This is the outer body of an RJ45 panel jack, 2,000,000 a year. Measure x from the centre, y back from the face, z up from the nose's underside. It enters a 14.7 x 19.3 mm opening in 1.5 to 2 mm sheet from behind and is freed by finger. An IEC 60603-7 plug enters centred at z 7. From the rear comes a 0.8 mm board, underside at z 13.65, 11.3 wide from y 1.7 to 12.9, then 13.8 wide to y 27.7, with solder tails 0.3 proud on top. Below hang a contact carrier to z 11.5, its 10.2 wide comb at y 10.8 to 12.3 to z 6.4, and a 14 wide wiring block from y 12.5. The carrier's eight spring contacts, 7.8 wide overall, reach down into the port from y 1.8 back to the comb. The block has side grooves 0.7 deep at z 6.9 to 8.5, and side barbs 0.55 proud, catching at y 25.6, z 8.65 to 10.45. Loads are 75 N plug pull, 50 N cable pull and 150 N upward punch-down blows against a stand, at up to 60 °C, in V-0 material.

One V-0 polycarbonate moulding does the latching, guiding and clamping. The mould opens along the plug's axis with 0.5° of draft; slides form the panel groove and side windows.

The latch arm is 1.2 mm thick and 10.8 mm wide. Its top stands at z 19.5, so a 19.3 mm opening keeps it bent by 0.2 mm. The teeth add 0.95 mm and must dip 1.15 mm, about 1.4% strain over the 12.25 mm to the ears at its root. A rib below stops the arm before it overbends, and a fixed ramp hooks the opening's lower edge.

Inside the port, two catches end 2.4 mm behind the face to hold the plug's tab, and two floor stops at 8.5 mm end its travel. Rails, 1.4 mm high at the front, enter the block's grooves, and windows take its barbs. Level ledges at z 14.45 back the board against the punch-down blow, while the roof between them is 0.45 mm higher to clear the tails. Two raised lands beside the latch pass the blow to the stand, which must leave the taller latch free.

The model, in CadQuery:

```python
"""Housing."""

import math
import cadquery as cq

DRAFT = 0.5
FIT, PLAY, ROOM = 0.03, 0.1, 0.2  # a side, at faces that seat, that guide and that only pass
OVERLAP, CORNER_R, ROOT_R = 0.5, 0.5, 0.35
NOSE_W, NOSE_H, EDGE_R = 14.5, 16, 0.2
PANEL_Y, SHOULDER_Y, REAR_Y = 8.05, 10.1, 26.7
BODY_W, BODY_H, BODY_R = 16.7, 16.35, 0.75
END_Y, BEVEL = 27.8, 31  # the roof slopes on down over the board's end
SCALLOP_X, SCALLOP_Z, SCALLOP_H, SCALLOP_DEPTH = 7.3, 7.7, 6.5, 1.1
FIELD_W, FIELD_H, FIELD_Z, FIELD_R, RECESS = 12, 3.2, 13.1, 0.3, 0.25
MARK_D, MARK_X, MARK_Z = 2.7, 5.1, 1.8
RAMP_W, RAMP_Y, RAMP_LAND = 9, 4.4, 0.4  # fixed ramp, 0.5 taller than the latch lets the jack rise
STOP_W, STOP_H, STOP_LEAD = 13.4, 1.7, 0.4  # panel stop
ARM_Z, ARM_UNDER, ARM_T, ARM_W, ROOT_W = 19.5, 17.8, 1.2, 10.8, 13.9
TIP_Y, TIP_T, TIP_R = 5.4, 0.45, 1.7
TOOTH_H, TOOTH_LAND, TOOTH_GAP, GAP_FALL = 0.95, 0.2, 3.1, 0.65
FLARE_Y, FLARE_L, BOW_Y = 14.3, 2.1, 17.5
EAR_T, EAR_Y, EAR_Z = 1.35, 20.3, 18.85
POCKET_Y = 21.5  # end of the hollow under the arm
REST_W, REST_Y, REST_Z = 3, 8.6, 16.45  # rib that backs the pressed latch behind its teeth
PORT_W, PORT_H, PORT_Z, PORT_DEPTH = 11.9, 6.8, 7, 10.8
KEY_W, TAB_W, CATCH_Y, CATCH_Z = 6.3, 4.06, 2.4, 1.85
PLUG_STOP_Y, PLUG_STOP_Z = 8.5, 4.8
CHANNEL_Z, CHANNEL_W, LIP_Z, LIP_Y = 1.1, 6.7, 0.45, 1.6
FRONT_WALL, BACK_Y = 1.5, 12.4
TONGUE_W, BLOCK_W = 11.3, 14
BOARD_Z = 13.65
BOARD_T = 0.8
LEDGE_Y, LEDGE_LEAD, TAIL_ROOM = 5.2, 1.2, 0.45  # the roof backs the board's tongue as far as LEDGE_Y
SHELF_X, SHELF_Z = 4.1, 11.5  # ceiling of the port, under the holder
RAIL_X, RAIL_Z, RAIL_TOP = 6.3, 7.1, 8.5
CORED_X, CORED_Z, CORED_W, CORED_H, CORED_L = 5.25, 1.8, 1.7, 1.5, 8
BARB_Y, BARB_Z, BARB_L, BARB_H = 25.6, 8.65, 3.2, 1.8
COMB_W = 10.2
COMB_Z = 6.4


def lean(length):
    """What the draft takes off one side over that length."""
    return length * math.tan(math.radians(DRAFT))


def across(y, z=0):
    """Workplane square to the plug's axis, y behind the face and z up, looking to the front."""
    return cq.Workplane("XZ", origin=(0, y, z))


def mirrored(half):
    """A closed outline from its right half."""
    return half + [(-u, v) for u, v in reversed(half)]


def slab(points, width):
    """An outline in the side view, as wide as that about the middle."""
    return cq.Workplane("YZ", origin=(-width / 2, 0, 0)).polyline(points).close().extrude(width)


def between(y, outline, end_y, end_outline):
    """Straight walls from one outline across the plug's axis to another."""
    return (
        across(y).polyline(outline).close()
        .workplane(offset=y - end_y).polyline(end_outline).close()
        .loft(ruled=True)
    )


def rounded(width, height, radius):
    """Rectangle with rounded corners."""
    return cq.Sketch().rect(width, height).vertices().fillet(radius)


def latch_plan():
    """The latch seen from above: the arm, its flares and its root."""
    root_y = FLARE_Y + FLARE_L
    return mirrored([(ARM_W / 2 - lean(FLARE_Y - TIP_Y), TIP_Y), (ARM_W / 2, FLARE_Y),
                     (ROOT_W / 2, root_y), (ROOT_W / 2 + lean(REAR_Y - root_y), REAR_Y)])


def latch():
    under = ARM_UNDER - lean(BOW_Y - TIP_Y)
    top, crest = under + ARM_T, ARM_Z + TOOTH_H
    # The bow runs on from the arm's back, tangent to it, down to the roof's rear edge
    run, fall = REAR_Y - BOW_Y, top - BODY_H
    chord = math.hypot(run, fall)
    half_turn = math.atan2(fall, run) - math.atan2(ARM_Z - top, BOW_Y - PANEL_Y)
    bow_r = chord / (2 * math.sin(half_turn))
    rise = chord / 2 * math.tan(half_turn / 2)
    bow_middle = (BOW_Y + run / 2 + rise * fall / chord, BODY_H + fall / 2 + rise * run / chord)
    pocket_top = under - (POCKET_Y - BOW_Y) ** 2 / (2 * (bow_r - ARM_T))
    arm = (
        cq.Workplane("YZ", origin=(-ROOT_W, 0, 0))
        .moveTo(TIP_Y, ARM_UNDER)
        .lineTo(BOW_Y, under)
        .tangentArcPoint((POCKET_Y, pocket_top), relative=False)
        .lineTo(POCKET_Y, NOSE_H)
        .lineTo(REAR_Y, NOSE_H)
        .lineTo(REAR_Y, BODY_H)
        .threePointArc(bow_middle, (BOW_Y, top))
        .lineTo(PANEL_Y, ARM_Z)
        .lineTo(PANEL_Y, crest)
        .lineTo(PANEL_Y - TOOTH_LAND, crest)
        .lineTo(TIP_Y, ARM_UNDER + TIP_T)
        .close()
        .extrude(2 * ROOT_W)
        .edges("|X").edges(cq.selectors.NearestToPointSelector((0, POCKET_Y, pocket_top)))
        .fillet(CORNER_R)
    )
    # Ears: they run out level from the arm's back and stiffen its root
    for y, foot in ((BOW_Y + OVERLAP, under + OVERLAP), (EAR_Y, NOSE_H - OVERLAP)):
        height = EAR_Z - foot
        ears = (
            across(y, EAR_Z - lean(y - BOW_Y) - height / 2)
            .pushPoints([(-ROOT_W / 2, 0), (ROOT_W / 2, 0)])
            .rect(2 * (EAR_T - lean(y - BOW_Y)), height)
            .extrude(y - REAR_Y, taper=DRAFT)
        )
        arm = arm.union(ears)
    arm = arm.faces(">Y").edges(">Z").fillet(CORNER_R)
    plan = (
        cq.Workplane("XY", origin=(0, 0, NOSE_H))
        .polyline(latch_plan()).close()
        .extrude(NOSE_H)
        .edges("|Z").edges("<Y").fillet(TIP_R)
    )
    # Gap between the two teeth
    gap = slab([(TIP_Y, ARM_Z - GAP_FALL), (PANEL_Y, ARM_Z), (PANEL_Y, crest), (TIP_Y, crest)], TOOTH_GAP)
    return arm.intersect(plan).cut(gap)


def port():
    """The room for the plug's body, less the two stops on its floor."""
    stops = (
        cq.Workplane("XY")
        .box(2 * PORT_W, PORT_DEPTH, PLUG_STOP_Z, centered=(True, False, False))
        .edges("|X").fillet(CORNER_R)
        .translate((0, PLUG_STOP_Y, 0))
    )
    return (
        across(0, PORT_Z)
        .rect(PORT_W + lean(PORT_DEPTH), PORT_H + lean(PORT_DEPTH))
        .extrude(-PORT_DEPTH, taper=DRAFT)
        .cut(stops)
    )


def channel():
    """The room for the plug's tab and nose, from the catches out through the back of the nose."""
    top, grown = PLUG_STOP_Z + PLAY / 2, lean(BACK_Y - CATCH_Y)
    return between(
        CATCH_Y, mirrored([(KEY_W / 2, CHANNEL_Z), (KEY_W / 2, top)]),
        BACK_Y, mirrored([(CHANNEL_W / 2, CHANNEL_Z - grown), (CHANNEL_W / 2, top + grown)]),
    )


def bay():
    """The room for holder, board and block, open to the rear and underneath"""
    ledge_z, tongue = BOARD_Z + BOARD_T, TONGUE_W / 2 + PLAY
    roof_z, ramp_end = ledge_z + TAIL_ROOM, LEDGE_Y + LEDGE_LEAD

    def holder_outline(y):
        grown = lean(y - FRONT_WALL)
        return mirrored([(SHELF_X + grown, PORT_Z + PORT_H / 2 - PLAY - grown), (SHELF_X + grown, SHELF_Z - grown),
                         (tongue + grown, SHELF_Z - grown), (tongue + grown, ledge_z + grown)])

    def block_outline(y):
        grown = lean(y - BACK_Y)
        rail, side, ledge = RAIL_X + grown, BLOCK_W / 2 + FIT + grown, tongue + PLAY + grown
        return mirrored([(BODY_W, -BODY_H), (BODY_W, RAIL_Z + grown), (rail, RAIL_Z + grown), (rail, RAIL_TOP - grown),
                         (side, RAIL_TOP - grown), (side, ledge_z), (ledge, ledge_z), (ledge, roof_z + grown)])

    room = between(FRONT_WALL, holder_outline(FRONT_WALL), BACK_Y, holder_outline(BACK_Y))
    # Room over the contacts' tails, with a ramp that leads the board in
    room = room.union(slab([(LEDGE_Y, ledge_z), (BACK_Y, ledge_z), (BACK_Y, roof_z),
                            (ramp_end, roof_z - lean(BACK_Y - ramp_end))], TONGUE_W))
    # Rails carry the block, and level ledges back the board beside the blades
    room = room.union(between(BACK_Y, block_outline(BACK_Y), END_Y, block_outline(END_Y)))
    # Seat for the holder's comb, in the port's rear wall
    comb_h = BOARD_Z - COMB_Z
    room = room.union(
        across(BACK_Y, COMB_Z - PLAY + comb_h / 2)
        .rect(COMB_W + 2 * ROOM, comb_h)
        .extrude(BACK_Y - PORT_DEPTH + PLAY)
    )
    # The thick corners under the port are cored out
    return room.union(
        across(BACK_Y, CORED_Z)
        .pushPoints([(-CORED_X, 0), (CORED_X, 0)])
        .placeSketch(rounded(CORED_W, CORED_H, ROOT_R))
        .extrude(CORED_L, taper=DRAFT)
    )


def over_bevel():
    """All that lies above the slope at the rear of roof and block."""
    return (
        cq.Workplane("XY")
        .box(2 * BODY_W, BODY_H, BODY_H, centered=(True, False, False))
        .rotate((0, 0, 0), (1, 0, 0), -BEVEL)
        .translate((0, REAR_Y, BODY_H))
    )


# Nose, body and latch
housing = (
    across(SHOULDER_Y, NOSE_H / 2)
    .placeSketch(rounded(NOSE_W, NOSE_H, CORNER_R))
    .extrude(SHOULDER_Y, taper=DRAFT)
    .faces("<Y").edges().fillet(EDGE_R)
)
body = (
    cq.Sketch()
    .rect(BODY_W, BODY_H)
    .vertices("<Y").fillet(BODY_R)
    .reset()
    .vertices(">Y").fillet(EDGE_R + lean(REAR_Y - SHOULDER_Y))
    .reset()
)
for length in (REAR_Y - SHOULDER_Y, REAR_Y - END_Y):
    housing = housing.union(across(REAR_Y, BODY_H / 2).placeSketch(body).extrude(length, taper=DRAFT))
housing = housing.cut(over_bevel())

# The nose's roof runs on between two raised lands; these bear on the stand while the wires are punched down
housing = housing.cut(
    across(SHOULDER_Y, NOSE_H + ARM_T / 2)
    .rect(ROOT_W, ARM_T)
    .extrude(SHOULDER_Y - POCKET_Y, taper=DRAFT)
)
rest_l = POCKET_Y - REST_Y
housing = housing.union(
    across(POCKET_Y, REST_Z - ARM_T / 2)
    .rect(REST_W + 2 * lean(rest_l), ARM_T + 2 * lean(rest_l))
    .extrude(rest_l, taper=DRAFT)
)
housing = housing.union(latch())

# Fixed ramp, and a panel stop that leans back so that the jack can be hooked in tilted
housing = housing.union(slab([(RAMP_Y, OVERLAP), (RAMP_Y, 0), (PANEL_Y - RAMP_LAND, -STOP_H),
                              (PANEL_Y, -STOP_H), (PANEL_Y, OVERLAP)], RAMP_W))
housing = housing.union(slab([(SHOULDER_Y, OVERLAP), (SHOULDER_Y, 0), (SHOULDER_Y + STOP_LEAD, -STOP_H),
                              (BACK_Y, -STOP_H), (BACK_Y, OVERLAP)], STOP_W))

# Stopped chamfers on the shoulders
run, top, bottom = 3 * SCALLOP_DEPTH, SCALLOP_Z + SCALLOP_H / 2, SCALLOP_Z - SCALLOP_H / 2
scallop = (
    across(SHOULDER_Y)
    .polyline([(SCALLOP_X, top), (SCALLOP_X, bottom), (SCALLOP_X + run, bottom - run), (SCALLOP_X + run, top + run)])
    .close()
    .extrude(-SCALLOP_DEPTH, taper=45)
)
housing = housing.cut(scallop).cut(scallop.mirror("YZ"))

# Field and round mark
housing = housing.cut(across(0, FIELD_Z).placeSketch(rounded(FIELD_W, FIELD_H, FIELD_R)).extrude(-RECESS))
housing = housing.cut(across(0).moveTo(MARK_X, MARK_Z).circle(MARK_D / 2).extrude(-RECESS))

housing = housing.cut(port()).cut(channel()).cut(bay())

# Windows for the block's barbs
housing = housing.cut(
    cq.Workplane("XY")
    .box(2 * BODY_W, BARB_L + ROOM, BARB_Z + BARB_H + ROOM - RAIL_TOP, centered=(True, False, False))
    .translate((0, BARB_Y + PLAY - BARB_L - ROOM, RAIL_TOP))
)

# Stepped notch for the plug's tab, between the two catches
housing = housing.cut(
    cq.Workplane("XY")
    .box(KEY_W, CATCH_Y, PORT_Z - CATCH_Z, centered=(True, False, False))
    .translate((0, 0, CATCH_Z))
)
housing = housing.cut(slab([(0, LIP_Z), (LIP_Y, CHANNEL_Z), (CATCH_Y, CHANNEL_Z), (CATCH_Y, PORT_Z), (0, PORT_Z)], TAB_W))

result = housing
```
